With the power off, a fitter turns the valve with this hand lever. It is also the pointer that shows the disc's position across a plant room.

Heights are from the valve's flange, positions from the output axis. A 16 mm square shaft, its diagonals along and across the pipe, ends at 77.5 mm. Round it a steel arm has a boss with its top at 69 mm: 30 mm across, with ears to 40 mm and M3 threads 16.5 mm either side of the axis. Just below 61.7 mm the arm is 51.5 mm across. Screw heads stand up to 62.6 mm high between radii of 30 and 39 mm. Shut, the lever points across the pipe, at right angles to the ears; open, it points forward along it. Keep within 100 mm of the axis.

Freeing a stuck disc may take 30 Nm. A spanner on the square may do that, so the lever must come off. It gets splashed, at -30 to 50 °C. Yearly need: 10,000.

Seen from across a room, the lever must show one clear direction, so a single grip points in line with the disc from a round head. It is injection moulded in glass-filled polyamide and hollow from below, with 2.4 mm side walls.

The head is 48 mm wide and comes down to 62 mm, over the arm's boss. The grip starts at 66 mm and passes 3.4 mm above the screw heads. It is 18 mm wide and ends 69 mm from the axis.

At 30 Nm a hand 60 mm out would have to push with 500 N, which is too much for most people. The lever may not bear it either: the square grips over 6.2 mm and would press with up to about 3 x 30,000 / (16² x 6.2) = 57 MPa. Each flat then pushes the 2.1 mm wall round the square outward with 57 x 16 / 4 = 228 N per mm of height. Five sixths of that pulls at the nearer corner: 190 / 2.1 = 90 MPa, before bending and the sharp corner add to it. Damp, the plastic breaks at about 110 MPa, and at less when warm, so the wall may crack. A stuck disc is a job for the spanner.

Two M3 screws in deep pockets hold the lever. Without it, 8.5 mm of square stands free for a spanner. Four openings and two shallow marks break up the head's top.

The part in build123d (millimetres):

```python
"""Lever."""

from build123d import *

CUT = Mode.SUBTRACT
ON_AXIS = [(0, 0)]
SQUARE = 16
BOSS_Z = 69
LEVER_R, LEVER_FLAT, LEVER_Z, GRIP_L, GRIP_W, GRIP_Z = 27, 24, (62, 77), 60, 18, (66, 75.5)
LEVER_SCREWS = [(-16.5, 0), (16.5, 0)]


def upward(faces):
    return Sketch([f if f.normal_at().Z > 0 else -f for f in faces])


def outline(corners, grow=0):
    """A polygon of (x, y) or (x, y, radius) corners."""
    with BuildSketch() as s:
        Polygon(*(c[:2] for c in corners), align=None)
        for x, y, *radius in corners:
            if radius:
                fillet(s.vertices().sort_by_distance((x, y, 0))[0], radius[0])
        if grow:
            offset(amount=grow)
    return upward(s.faces())


def rectangle(xs, ys, *radius):
    return outline([(xs[i], ys[j], *radius) for i, j in ((0, 0), (1, 0), (1, 1), (0, 1))])


def circles(places, d):
    with BuildSketch() as s:
        with Locations(*places):
            Circle(d / 2)
    return s.sketch


def diamond(flats, corner=0):
    with BuildSketch() as s:
        Rectangle(flats, flats, rotation=45)
        if corner:
            fillet(s.vertices(), corner)
    return s.sketch


def prism(sketch, z0, z1, draft=0, mode=Mode.ADD, plane=Plane.XY):
    """Extrudes a sketch from z0 to z1, up or down, narrowing by the draft."""
    solids = [Solid.extrude(f, (0, 0, z1 - z0)) for f in sketch.faces()]
    if draft:
        solids = [s.draft([f for f in s.faces() if abs(f.normal_at().Z) < 0.5], Plane.XY if z1 > z0 else -Plane.XY, draft) for s in solids]
    return add([s.moved(plane.location * Pos(0, 0, z0)) for s in solids], mode=mode)


def lever_outlines(inset=0):
    with BuildSketch() as head:
        Circle(LEVER_R - inset)
        add(rectangle((inset - LEVER_FLAT, LEVER_FLAT - inset), (-2 * LEVER_R, LEVER_FLAT - inset)), mode=Mode.INTERSECT)
    with BuildSketch() as grip:
        Circle(LEVER_R - inset - 0.6)
        with Locations((0, -GRIP_L / 2)):
            SlotCenterToCenter(GRIP_L, GRIP_W - 2 * inset, rotation=90)
        fillet([v for v in grip.vertices() if -LEVER_R < v.Y < -1], 16 + inset)
        add(rectangle((-LEVER_R, LEVER_R), (-13.5, LEVER_R)), mode=CUT)
    return head.sketch, grip.sketch


low, top = LEVER_Z
(head, grip), (head_room, grip_room) = lever_outlines(), lever_outlines(2.4)
window = outline([(4.5, 17.5, 1.5), (4.5, 13.5, 1.5), (9.5, 13.5, 1), (13.5, 9.5, 1), (13.5, 5.5, 1.5), (17.5, 5.5, 1.5), (17.5, 13, 3), (13, 17.5, 3)])
with BuildPart() as room:
    prism(head_room, low, top - 3, 1)
    prism(diamond(SQUARE + 4.5), top, BOSS_Z + 0.3, 1, CUT)
    prism(circles(LEVER_SCREWS, 10.5), top, BOSS_Z, 1, CUT)
with BuildPart() as p:
    prism(head, GRIP_Z[0], top, 1)
    prism(head, GRIP_Z[0], low, 1)
    prism(grip, *GRIP_Z, 1)
    add(room.part, mode=CUT)
    ribs = [rectangle((x - 0.65, x + 0.65), (-2 * GRIP_L, 0)) for x in (-2.2, 2.2)]
    prism(grip_room - circles(ON_AXIS, 2 * LEVER_R) - ribs, GRIP_Z[0], GRIP_Z[1] - 2.6, 1, CUT)
    prism(diamond(SQUARE + 0.3), top, BOSS_Z, 0.6, CUT)
    prism(rectangle((-8.5, 8.5), (-8.5, 8.5)), top, top - 1.5, mode=CUT)  # shallow second square round the shaft's end
    for side in (window, window.mirror(Plane.YZ)):
        for angle in (0, 180):
            prism(side.rotate(Axis.Z, angle), top - 3, top, mode=CUT)
    prism(rectangle((-3.5, 3.5), (-22, -19), 1.4) + circles([(0, 19)], 3), top, top - 1.5, mode=CUT)
    prism(circles(LEVER_SCREWS, 6.2), top, BOSS_Z + 3, 1, CUT)
    prism(circles(LEVER_SCREWS, 3.4), BOSS_Z, top, mode=CUT)

result = p.part
```
